In a robot's wrist, two belt drives each need a mount that holds the gearmotor and slides to tension the belt. Twenty a year.

Datum: the motor's axis, and the face of the plate that the mount slides on. "Behind" means away from the large pulley.

- The gearhead comes through a slot in the plate and seats at the datum face. It has a 10 mm pilot, 1.5 mm high, and six M2 threads, 4 mm deep, on a 15 mm circle.
- M3 screws come through the 7 mm plate in slots, 14.6 mm to each side and 6 behind. Travel is 0.7 mm either way.
- The pulley is 24.7 mm across and stands from 6 to 20.1 mm above the face.
- A bearing holder lies on the mount at 20.5 mm, with M3 screws 8.5 mm to each side and 14 behind. It passes on 200 N toward the large pulley, at 22.5 mm.
- Covers leave 18.9 mm to each side and 20 behind. One of them is round behind the motor, with a 22.4 mm radius inside, about the motor's axis at mid-travel.

The belt's pull reaches this mount high up, at the bearing holder, so it needs a stiff upright as well as a base. Both are milled from one block of 6061-T6, which leaves no joint between them; post, pilot and holes are cut in one set-up.

The base is 5 mm thick and 36.6 mm wide, and is threaded for the two M3 screws that come through the plate. A recess 20 mm across and 2.2 mm deep sinks the gearhead's M2 heads below the pulley and leaves 2.8 mm under them. An M2 x 6 then enters the gearhead by 3.2 mm.

The post stands behind the pulley only, so the belt can run off toward the large one. Its front is hollowed to a 13 mm radius, 0.6 mm clear of the pulley's flanges, and 6 mm remains at the middle. Taken as a bar 22 by 6 mm, it sees 200 × 17.5 / 132 = 27 MPa at its foot. Two M3 threads in its top take the bearing holder. Its back ends at 19 mm, inside the covers. The back corners are cut off for the round one: with the mount slid fully back they reach 22.25 mm from its centre, 0.15 mm short of it.

CAD program (build123d, mm):

```python
"""Motor carriage. Holds a belt stage's gearmotor, and slides with it to tension the belt. Its post stands behind the small pulley."""

import math
from build123d import *

SMALL_PILOT_D = 10
SMALL_BOLT_CIRCLE = 15
WRIST_PLATE_HALF = 18.3
CARRIAGE_T, CARRIAGE_RECESS, CARRIAGE_CAP_Z, CARRIAGE_BACK = 5, 2.2, (20.5, 24.5), 19
CLAMP_SCREWS, CARRIAGE_CAP_SCREWS = [(x, 6) for x in (-14.6, 14.6)], [(x, 14) for x in (-8.5, 8.5)]
PITCH = {1.6: 0.35, 2: 0.4, 2.5: 0.45, 3: 0.5, 4: 0.7, 5: 0.8, 6: 1}
CLEARANCE = {1.6: 1.8, 2: 2.2, 2.5: 2.9, 3: 3.4, 4: 4.5, 5: 5.5, 6: 6.6, 8: 9}
X, Y, Z = Vector(1, 0, 0), Vector(0, 1, 0), Vector(0, 0, 1)
CUT = Mode.SUBTRACT


def polar(r, degrees):
    return r * math.cos(math.radians(degrees)), r * math.sin(math.radians(degrees))


def bolt_circle(d, count, start=0):
    return [polar(d / 2, start + 360 * k / count) for k in range(count)]


def frame(at, way, across=None):
    """A place whose z axis points that way."""
    return Location(Plane(origin=at, x_dir=across, z_dir=way))


def outline(*corners):
    """A sketch through corners (u, v) or (u, v, radius)."""
    with BuildSketch() as sketch:
        Polygon(*[c[:2] for c in corners], align=None)
        for u, v, *radius in corners:
            if radius:
                fillet(sketch.vertices().sort_by_distance((u, v, 0))[0], radius[0])
    return sketch.sketch


def oblong(u, v, radius=0):
    return outline(*[(a, b, radius) if radius else (a, b) for a, b in ((u[0], v[0]), (u[1], v[0]), (u[1], v[1]), (u[0], v[1]))])


def laid(sketch, axis, at):
    """The sketch square to an axis: (y, z) for x, (x, z) for y, (x, y) for z."""
    return {"x": Plane.YZ.offset(at), "y": Plane.XZ.offset(-at), "z": Plane.XY.offset(at)}[axis] * sketch


def pad(sketch, axis, start, end, mode=Mode.ADD, place=Location()):
    way = (place * Pos({"x": X, "y": Y, "z": Z}[axis])).position - place.position
    extrude(place * laid(sketch, axis, min(start, end)), abs(end - start), dir=way, mode=mode)


def block(x, y, z, mode=Mode.ADD, place=Location()):
    pad(oblong(x, y), "z", *z, mode, place)


def boss(d, at, way, length, mode=Mode.ADD):
    with Locations(frame(at, way)):
        Cylinder(d / 2, length, align=(Align.CENTER, Align.CENTER, Align.MIN), mode=mode)


def hole(d, at, way, depth):
    boss(d, at, way, depth, CUT)


def tapped(size, at, way, depth):
    """A blind thread, with the tap drill two pitches deeper."""
    hole(size, at, way, depth)
    hole(size - PITCH[size], at, way, depth + 2 * PITCH[size])


def carriage_outline(front):
    h = WRIST_PLATE_HALF
    return outline((-h, front, 3), (h, front, 3), (h, 10, 3), (11, CARRIAGE_BACK, 3), (-11, CARRIAGE_BACK, 3), (-h, 10, 3))


with BuildPart() as part:
    pad(carriage_outline(-12), "z", 0, CARRIAGE_CAP_Z[0])
    block((-20, 20), (-20, 10), (CARRIAGE_T, CARRIAGE_CAP_Z[0]), CUT)
    hole(26, (0, 0, CARRIAGE_T), Z, CARRIAGE_CAP_Z[0])
    hole(20, (0, 0, CARRIAGE_T), -Z, CARRIAGE_RECESS)
    hole(SMALL_PILOT_D + 0.05, (0, 0, 0), Z, CARRIAGE_T)
    for x, y in bolt_circle(SMALL_BOLT_CIRCLE, 6):
        hole(CLEARANCE[2], (x, y, 0), Z, CARRIAGE_T)
    for x, y in CLAMP_SCREWS:
        hole(3, (x, y, 0), Z, CARRIAGE_T)
    for x, y in CARRIAGE_CAP_SCREWS:
        tapped(3, (x, y, CARRIAGE_CAP_Z[0]), -Z, 7)

result = part.part
```
